A 300 L plastic tank stands loose on the steel floor of a sprayer. It must not slide backward on a slope, yet must lift straight out. Two stops behind it do this.

- Datum: the floor's top, at the tank's rear wall.
- The wall is flat only from 14 mm up; below that it curves into the tank's base.
- Leave 1 mm between stop and wall.
- A flat part of the wall about 55 mm wide faces each stop.
- The pump's plate begins 51 mm behind the wall.
- Load: 800 N on each stop, half of a full tank at 0.5 g, at worst on the stop's top edge.
- Spilt spray and wash water reach it.
- Yearly need: 300.

An L-shape gives a face for the tank and a foot to weld down, and it can be bought as rolled angle. Each stop is an 80 mm length of 30 x 30 x 3 mm S235, sawn, welded to the floor and powder-coated.

The upright leg is 30 mm high. The tank's base curves away for the first 14 mm, so 16 mm of the leg faces flat wall. The foot points backward, away from the tank, and leaves 20 mm to the pump's plate.

With the load on the top edge, the arm to the foot's upper face is 27 mm. The stress is 800 x 27 / (80 x 3² / 6) = 180 MPa, under the 235 MPa yield. The 80 mm length matters here, because it spreads the bending past the flat part that the tank touches.

The part in FreeCAD (millimetres):

```python
"""Tank stop. Angle 30 x 30 x 3 along x

z = 0 is the floor's top. y = 0 is the face toward the tank, 1 behind the tank's wall; y points backward.
"""

import FreeCAD as App
import Part
from FreeCAD import Vector

TANK_STOP = (30, 3, 80)

leg, wall, length = TANK_STOP
points = [(0, 0), (leg, 0), (leg, wall), (wall, wall), (wall, leg), (0, leg)]
outline = Part.makePolygon([Vector(-length / 2, y, z) for y, z in [*points, points[0]]])
piece = Part.Face(outline).extrude(Vector(length, 0, 0))

result = piece
Part.show(result)
```
